This housing ends a drone's arm: it holds the motor and its speed controller. Datum is where the upright motor axis crosses the tube's axis; the arm lies toward -x. In mm:
- Tube: 30 in diameter, ends at x = -45.5. A separate upper clamp half starts at x = -85; its M3 screws stand at x = -81 and -73, y = ±18.5. A 3 mm dowel enters the tube from below at x = -77.
- Motor: 70 mm base seated at z = 12, with a 45.95 mm spigot and M3 threads at (±12, ±26). Its leads need that spigot's width down to the controller.
- Controller: 56 x 38 x 14, corner radius 13, centred at x = 3, top at z = 1. It sheds about 16 W.
- Harness: in a bung for a 19 mm hole at z = -2.
- Lamp: 8 mm stem at x = 44, z = -2, with a 20 mm square lens.

Thrust is 100 N upward, torque 2.9 N m. 800 a year.

Clamp, motor seat and heat sink are one piece, milled from 6061. Heat in the housing then has no joint to cross on its way out, and motor and tube stay in line.

The controller's bay is 64 x 40 mm. A 1 mm step in its floor locates the controller with 0.25 mm to each side. Ribs 1.5 mm thick are cut 4 mm deep into the underside and run up the flanks. Between the controller and the grooves 2 mm of metal remains.

A 46 mm register centres the motor and runs down to z = 1, as room for the leads. The motor's screws come from below, with their heads sunk in 6.2 mm bores.

The outline is a teardrop round the 70 mm motor, flat at the nose for the lamp. Toward the arm it becomes the lower half of a 40 mm long clamp. Its face lies 0.5 mm below the axis, so the screws close it on the tube. The dowel is pressed into a 2.98 mm hole.

CAD program (build123d, mm):

```python
"""Motor mount."""

import functools
import math
from build123d import *

def sin(a): return math.sin(math.radians(a))


def cos(a): return math.cos(math.radians(a))


def corners(x, y): return [(i * x, k * y) for i in (-1, 1) for k in (-1, 1)]


def turned(x, y, a): return (x * cos(a) - y * sin(a), x * sin(a) + y * cos(a))


UP = (Align.CENTER, Align.CENTER, Align.MIN)
SIDES = (-1, 1)
M3 = 3
M3_FREE = 3.4
LEAD_IN = 0.4
DOWEL_SEAT = 2.98
CLAMP_GAP = 0.5
ARM_D = 30
RIB_ROUND = 5.2
MOTOR_D, MOUNT_TOP, MOUNT_BOTTOM, MOUNT_BACK, MOUNT_NOSE, NOSE_W, MOUNT_CHAMFER = 70, 12, -19, -45, 44, 30, 7
NECK_L, NECK_R, NECK_W, NECK_FLANGE, NECK_SCREW_Y, NECK_SCREW_XS = 40, 19, 44, 6, 18.5, (4, 12)
NECK_DOWEL_X = sum(NECK_SCREW_XS) / 2
FIN_PITCH, FIN_GAP, FIN_DEEP, FIN_SIDE_DEEP, FIN_SIDE_IN = 4, 2.5, 4, 15, 1.5
FIN_XS = range(-40, 33, FIN_PITCH)
NECK_FIN_XS, NECK_FIN_R, NECK_FIN_SWEEP, FIN_CUTTER_D = range(19, 36, FIN_PITCH), 17, 58, 25
NECK_NOTCH_XS, NECK_NOTCH_WAY = range(3, 16, FIN_PITCH), 32  # beside the screws, the ribs stand only on the clamp's shoulders
MOUNT_SEAM_Z, MOUNT_SEAM_W, MOUNT_SEAM_DEEP = 3, 0.5, 0.3  # the housing is one piece, and its seam a groove
BAY_L, BAY_W, BAY_ROUND, BAY_FLOOR, HARNESS_HOLE, HARNESS_Z = 64, 40, 14, -12, 19, -2
MOTOR_SCREWS, MOTOR_SCREW_SEAT, HEAD_ROOM = corners(12, 26), -8.5, 6.2
LAMP_D = 8
ESC_L, ESC_W, ESC_H, ESC_X, ESC_ROUND = 56, 38, 14, 3, 13
NEST_DEEP, NEST_PLAY = 1, 0.5  # a step in the bay's floor locates the controller
ESC_Z = BAY_FLOOR - NEST_DEEP
ESC_TOP = ESC_Z + ESC_H
SPIGOT_D = 46


def bore(d, start, way, length):
    """A hole from a point along a direction, in the part being built."""
    with Locations(Plane(start, z_dir=way)):
        Cylinder(d / 2, length, align=UP, mode=Mode.SUBTRACT)


def seat(d, start, way, length, lead=LEAD_IN):
    """A bore with a lead-in chamfer at its mouth."""
    bore(d, start, way, length)
    with Locations(Plane(start, z_dir=way)):
        Cone(d / 2 + lead, d / 2, lead, align=UP, mode=Mode.SUBTRACT)


def near(vertices, *points):
    """The vertices at these points, and at their mirror images across x = 0."""
    return [v for v in vertices if any(math.hypot(abs(v.X) - abs(x), v.Y - y) < 0.01 for x, y in points)]


NECK_X = MOUNT_BACK - NECK_L
FIN_CUTTER_R = NECK_FIN_R + FIN_CUTTER_D / 2


def neck_half(k, length):
    """Half of the ribbed tube clamp, on side k of the tube, from x = 0."""
    with BuildPart() as half:
        with BuildSketch(Plane.YZ) as section:
            Circle(NECK_R)
            Rectangle(NECK_W, 2 * NECK_FLANGE)
            with Locations((0, k * (CLAMP_GAP + NECK_R))):
                Rectangle(2 * NECK_W, 2 * NECK_R, mode=Mode.INTERSECT)
            Circle(ARM_D / 2, mode=Mode.SUBTRACT)
            fillet(near(section.vertices(), (math.sqrt(NECK_R ** 2 - NECK_FLANGE ** 2), k * NECK_FLANGE)), RIB_ROUND)
        extrude(amount=length)
        for x in NECK_FIN_XS:
            with BuildSketch(Plane.YZ.offset(x)):
                with BuildLine(mode=Mode.PRIVATE):
                    path = CenterArc((0, 0), FIN_CUTTER_R, k * 90 - NECK_FIN_SWEEP, 2 * NECK_FIN_SWEEP)
                SlotArc(path, FIN_CUTTER_D)
            extrude(amount=FIN_GAP / 2, both=True, mode=Mode.SUBTRACT)
        with Locations([Plane.YZ.offset(x) for x in NECK_NOTCH_XS]):
            with Locations([turned(FIN_CUTTER_R, 0, k * 90 + side * NECK_NOTCH_WAY) for side in SIDES]):
                Cylinder(FIN_CUTTER_D / 2, FIN_GAP, mode=Mode.SUBTRACT)
    return half.part


@functools.cache
def mount_outline():
    """A teardrop round the motor, drawn on past the clamp's shoulder."""
    with BuildSketch() as outline:
        with BuildLine():
            ends = []
            for x, y in ((MOUNT_BACK, NECK_W / 2), (MOUNT_NOSE, NOSE_W / 2)):
                touch = math.degrees(math.atan2(y, x) - math.copysign(math.acos(MOTOR_D / 2 / math.hypot(x, y)), -x))
                ends.append(Vector(turned(MOTOR_D / 2, 0, touch)))
            back = ends[0] + (Vector(MOUNT_BACK, NECK_W / 2) - ends[0]) * 1.4
            Polyline((back.X, 0), back, ends[0])
            RadiusArc(ends[0], ends[1], MOTOR_D / 2)
            Polyline(ends[1], (MOUNT_NOSE, NOSE_W / 2), (MOUNT_NOSE, 0))
            mirror(about=Plane.XZ)
        make_face()
        fillet([v for v in outline.vertices() if v.X > MOUNT_NOSE - 0.01 and abs(v.Y) > 1], MOUNT_CHAMFER + 1)
    return outline.sketch


def mount_half_width(x):
    return round(mount_outline().face().intersect(Edge.make_line((x, 0), (x, MOTOR_D))).edge().length, 1)


neck, outline = neck_half(-1, NECK_L), mount_outline()
with BuildPart() as mount:
    with BuildSketch(Plane.XY.offset(MOUNT_BOTTOM)):
        add(outline)
    extrude(amount=MOUNT_TOP - MOUNT_BOTTOM)
    chamfer(mount.edges().group_by(Axis.Z)[0], MOUNT_CHAMFER)
    split(bisect_by=Plane.YZ.offset(MOUNT_BACK))
    top = mount.faces().sort_by(Axis.Z)[-1]
    with BuildSketch(Plane.XY.offset(MOUNT_SEAM_Z)):
        Rectangle(2 * MOTOR_D, 2 * MOTOR_D)
        add(Face(top.outer_wire().offset_2d(-MOUNT_SEAM_DEEP)).translate((0, 0, -MOUNT_TOP)), mode=Mode.SUBTRACT)
    extrude(amount=MOUNT_SEAM_W, mode=Mode.SUBTRACT)
    with Locations((NECK_X, 0, 0)):
        add(neck)
    with Locations([(x, 0, MOUNT_BOTTOM) for x in FIN_XS]):
        Box(FIN_GAP, 2 * MOTOR_D, FIN_DEEP, align=UP, mode=Mode.SUBTRACT)
    with BuildSketch(Plane.XY.offset(MOUNT_BOTTOM)):  # the ribs run up the flanks
        with Locations([(x, k * (mount_half_width(x) - FIN_SIDE_IN + 5)) for x in FIN_XS for k in SIDES]):
            SlotCenterToCenter(10, FIN_GAP, rotation=90)
    extrude(amount=FIN_SIDE_DEEP, mode=Mode.SUBTRACT)
    with BuildSketch(Plane.XY.offset(BAY_FLOOR)):
        RectangleRounded(BAY_L, BAY_W, BAY_ROUND)
    extrude(amount=MOUNT_TOP - BAY_FLOOR, mode=Mode.SUBTRACT)
    with BuildSketch(Plane.XY.offset(BAY_FLOOR)):
        with Locations((ESC_X, 0)):
            RectangleRounded(ESC_L + NEST_PLAY, ESC_W + NEST_PLAY, ESC_ROUND + NEST_PLAY / 2)
    extrude(amount=-NEST_DEEP, mode=Mode.SUBTRACT)
    seat(SPIGOT_D, (0, 0, MOUNT_TOP), (0, 0, -1), MOUNT_TOP - ESC_TOP)  # the motor's register runs on down, as room for its leads
    bore(HARNESS_HOLE, (MOUNT_BACK, 0, HARNESS_Z), (1, 0, 0), -MOUNT_BACK)
    bore(LAMP_D, (0, 0, HARNESS_Z), (1, 0, 0), MOUNT_NOSE)
    bore(DOWEL_SEAT, (NECK_X + NECK_DOWEL_X, 0, 0), (0, 0, -1), NECK_R)
    for x, y in MOTOR_SCREWS:
        bore(M3_FREE, (x, y, MOUNT_TOP), (0, 0, -1), MOUNT_TOP - MOUNT_BOTTOM)
        bore(HEAD_ROOM, (x, y, MOTOR_SCREW_SEAT), (0, 0, -1), NECK_R)
    for x in NECK_SCREW_XS:
        for k in SIDES:
            bore(M3, (NECK_X + x, k * NECK_SCREW_Y, 0), (0, 0, -1), NECK_R)

result = mount.part
```
